Cover for the carriage of a linear module, indoors in dust. x and y are from the carriage's centre, with x along the travel; z is from the module's mounting face.

- Four load pads, x = ±7.5 to ±30.5, y = ±17 to ±28, tops at z = 66, must stand free above the cover. Up to x = ±30.5 the carriage and its sensor flag close the sides to z = 63.
- Beyond that, its ears end at x = ±44, y = ±25.5, z = 62.5, with M3 threads at x = ±40, z = 58.
- Two strip deflectors reach x = ±48. Their 3 mm hinge pins, at x = ±34, z = 57, y = ±17 to ±20.5, must not lift out. Springs, 3.6 mm inside, push up with 3 N at x = ±43, z = 63.
- The body's top is at z = 52. In an overrun, screw heads up to z = 53.6, 5.7 wide, at y = ±7.5, pass under the end at −x.

1,000 a year.

The cover also keeps the hinge pins down and the springs in place, so a moulding saves several small parts. ABS is tough enough for a part that carries only the springs' few newtons, and 1,000 a year pay for a simple mould. Without slides it cannot form the screw holes in the side walls, so these are drilled and countersunk in a jig afterwards.

It is 106 x 56 mm, with its rim at z = 53, 1 mm above the body. The roof is 2 mm thick and ends at z = 65, so the pads stand 1 mm proud through cut-outs with about 0.35 mm of play. There are side walls only beyond the pads, where the ears step in for them. Four countersunk holes there take the screws from the sides, which leaves the top free for the load.

Inside, four posts end 0.2 mm above the hinge pins, and two tapered pegs of 3.3 mm centre the springs. Notches 7 mm wide and 1.2 mm high let the screw heads pass; both end walls have them, so the cover fits either way round. Each end has a shallow outer recess, and the inner wall follows it. Upright faces have 0.5° of draft.

The part in CadQuery (millimetres):

```python
"""Carriage cover."""

import math

import cadquery as cq

HEIGHT = 52
CLEAR = {3: 3.4, 4: 4.5}
SINK_D = 6.72  # head of ISO 10642 M3
STRIP_SCREW_Y = 7.5
COVER_L, CARRIAGE_W, COVER_R, COVER_RECESS_W, COVER_RECESS = 106, 56, 5, 33, 1.2
PAD_SPAN, PAD_GAP, PAD_Y, PAD_PLAY = 61, 15, 17, 0.25
PAD_Z = 66
WING_Z = HEIGHT + 1
EAR_Y = 25.5
EAR_Z = 63
COVER_T, COVER_LIP_H, COVER_PLAY, COVER_FILLET, DRAFT = 2, 3, 0.1, 0.5, 0.5
COVER_SCREW_XS, CARRIAGE_SCREW_Z = (-40, 40), 58
COVER_NOTCH_W, COVER_NOTCH_H = 7, 1.2  # over the strip's screws while a bumper is squeezed
PIVOT_X, PIVOT_Z, PIVOT_D, PIVOT_Y, PIVOT_PLAY = 34, 57, 3, 20.5, 0.2
SPRING_X = 9
PEG_D = 3.3
PEG_H = 1.5
KEEPER_D = 2.4


def rounded_rect(length, width, radius):
    """A sketch of a rectangle with rounded corners."""
    return cq.Sketch().rect(length, width).vertices().fillet(radius).reset()


def draft_growth(height):
    """How far a drafted wall moves sideways over a height."""
    return height * math.tan(math.radians(DRAFT))


def sunk_hole(depth):
    """A countersunk clearance hole for M3 below y = 0."""
    r = CLEAR[3] / 2
    return (
        cq.Workplane("XY")
        .polyline([(0, 0), (SINK_D / 2, 0), (r, r - SINK_D / 2), (r, -depth), (0, -depth)])
        .close()
        .revolve(360, (0, 0, 0), (0, 1, 0))
    )


def cover_outside():
    """The cover as a solid, which the mould's cavity forms."""
    profile = (
        rounded_rect(COVER_L, CARRIAGE_W, COVER_R)
        .rarray((PAD_SPAN + PAD_GAP) / 2, CARRIAGE_W, 2, 2)
        .rect((PAD_SPAN - PAD_GAP) / 2 + 2 * PAD_PLAY, CARRIAGE_W - 2 * (PAD_Y - PAD_PLAY), mode="s")
        .reset()
    )
    outside = (
        cq.Workplane("XY", origin=(0, 0, WING_Z))
        .placeSketch(profile)
        .extrude(EAR_Z + COVER_T - WING_Z, taper=DRAFT)
    )
    recess_h = PAD_Z - WING_Z
    growth = 2 * draft_growth(recess_h)
    for end in (-1, 1):
        recess = (
            cq.Workplane("XY", origin=(end * COVER_L / 2, 0, WING_Z + COVER_LIP_H))
            .rect(2 * COVER_RECESS, COVER_RECESS_W)
            .workplane(offset=recess_h)
            .rect(2 * COVER_RECESS + growth, COVER_RECESS_W + growth)
            .loft(ruled=True)
        )
        outside = outside.cut(recess)
    return outside


def cover_inside():
    """The room under the cover, which the mould's core forms."""
    keeper_h = EAR_Z - PIVOT_Z - PIVOT_D / 2 - PIVOT_PLAY
    end_wall = rounded_rect(2 * (COVER_RECESS + COVER_T), COVER_RECESS_W + 2 * COVER_T, 1.5)
    top = (
        rounded_rect(COVER_L - 2 * COVER_T, 2 * (EAR_Y + COVER_PLAY), COVER_R - COVER_T)
        .push([(-COVER_L / 2, 0), (COVER_L / 2, 0)])  # the end walls follow the recesses
        .face(end_wall, mode="s")
        .reset()
        .wires()
        .val()
    )
    bottom = top.offset2D(draft_growth(EAR_Z - WING_Z), "intersection")[0]
    room = cq.Solid.makeLoft(
        [top.moved(cq.Location((0, 0, EAR_Z))), bottom.moved(cq.Location((0, 0, WING_Z)))], True
    )
    inside = cq.Workplane(obj=room).faces(">Z").edges().fillet(COVER_FILLET)
    inside = inside.union(
        cq.Workplane("XY", origin=(0, 0, WING_Z))
        .box(PAD_SPAN, CARRIAGE_W + 2, EAR_Z - WING_Z, centered=(True, True, False))
    )
    for y in (-STRIP_SCREW_Y, STRIP_SCREW_Y):  # notches in both end walls
        inside = inside.union(
            cq.Workplane("XY", origin=(0, y, WING_Z))
            .box(COVER_L, COVER_NOTCH_W, COVER_NOTCH_H, centered=(True, True, False))
        )
    peg = cq.Solid.makeCone(PEG_D / 2 - 0.2, PEG_D / 2, PEG_H)
    pegs = (  # pegs for the springs
        cq.Workplane("XY", origin=(0, 0, EAR_Z - PEG_H))
        .rarray(2 * (PIVOT_X + SPRING_X), 1, 2, 1)
        .eachpoint(lambda loc: peg.moved(loc), True)
    )
    keeper = cq.Solid.makeCone(KEEPER_D / 2 - 0.15, KEEPER_D / 2, keeper_h)
    keepers = (  # keepers over the deflectors' pivots
        cq.Workplane("XY", origin=(0, 0, EAR_Z - keeper_h))
        .rarray(2 * PIVOT_X, 2 * (PIVOT_Y - 1), 2, 2)
        .eachpoint(lambda loc: keeper.moved(loc), True)
    )
    return inside.cut(pegs).cut(keepers)


cover = cover_outside().cut(cover_inside())
for x in COVER_SCREW_XS:
    hole = sunk_hole(CARRIAGE_W / 2 - EAR_Y).translate((x, CARRIAGE_W / 2, CARRIAGE_SCREW_Z))
    cover = cover.cut(hole).cut(hole.rotate((0, 0, 0), (0, 0, 1), 180))

result = cover
```
